At each end of a gripper's magnet pack a steel plate carries the flux of a single magnet, 22 x 12 mm, down to a pole; 1600 are needed a year. From its lower end at z 0, the magnet lies on the inner face from z 3.5 to 15.5, and a carrier's end face follows up to z 23, with an M3 thread at z 19.25 on the centre line. The pole has a 90 degree vee there, its bottom at z -1 and its crests at z 2.5, to be kept 0.5 mm away vertically. The plate slides 12 mm up and down in a channel 9.7 mm wide that extends 5.15 mm beyond the carrier's end, so nothing may stand out from its outer face.

The channel rules out a plate as wide as the magnet. A strip 8 mm wide and 4.3 mm thick goes in, and it keeps 0.85 mm to the channel on each side and at the end. It cannot carry all of the magnet's flux: its 34 mm² saturate at about 2 T, which is 0.07 mWb, while the 264 mm² face of the neodymium magnet would give 0.26 mWb at only 1 T. The end pole therefore grips less than it would under a plate as wide as the magnet, and must not be counted as a full pole in the gripper's holding force.

Its foot is a single 90 degree tooth with a 1 mm tip, which fits the vee without touching. The strip is 23.5 mm high and covers the full height of the carrier's end face.

One countersunk M3 screw holds it. The 6.72 mm head lies flush and leaves 0.64 mm of steel each side; two screws side by side would not fit. The glued magnet keeps the plate from turning about the screw.

It is laser-cut from mild steel, ground on its faces, and the tooth is milled. A 0.5 mm bevel at the tip leads the magnet in.

The model, in CadQuery:

```python
"""End plate, laid flat: its heights run along y from the tooth's tip, its inner face is at z 0 and its outer face at z 4.3."""

import cadquery as cq

M3_CLEAR = 3.4
M3_HEAD = 6.72  # the countersink for ISO 10642
VEE_PITCH, TIP_W = 8, 1
VEE_DEPTH = (VEE_PITCH - TIP_W) / 2
MAGNET_H = 12
PLATE_T = 4.3
PLATE_R = 0.5
END_PLATE_W = VEE_PITCH
PLATE_LEAD_IN = 0.5
PLATE_H = VEE_DEPTH + MAGNET_H
CARRIER_H = 7.5
END_EAR_H = 8


def both_sides(right):
    return right + [(-x, y) for x, y in reversed(right)]


def end_plate_corners():
    """An end plate is one tooth wide, and reaches up over the carrier's end."""
    return both_sides([(TIP_W / 2, 0), (END_PLATE_W / 2, VEE_DEPTH), (END_PLATE_W / 2, PLATE_H + END_EAR_H)])


result = (
    cq.Workplane("XY")
    .polyline(end_plate_corners())
    .close()
    .extrude(PLATE_T)
    .edges("|Z and >Y")
    .fillet(PLATE_R)
    .faces("<Y")
    .edges("|X")
    .chamfer(PLATE_LEAD_IN)
    .faces(">Z")
    .workplane(origin=(0, PLATE_H + CARRIER_H / 2, PLATE_T))
    .cskHole(M3_CLEAR, M3_HEAD, 90)
)
```
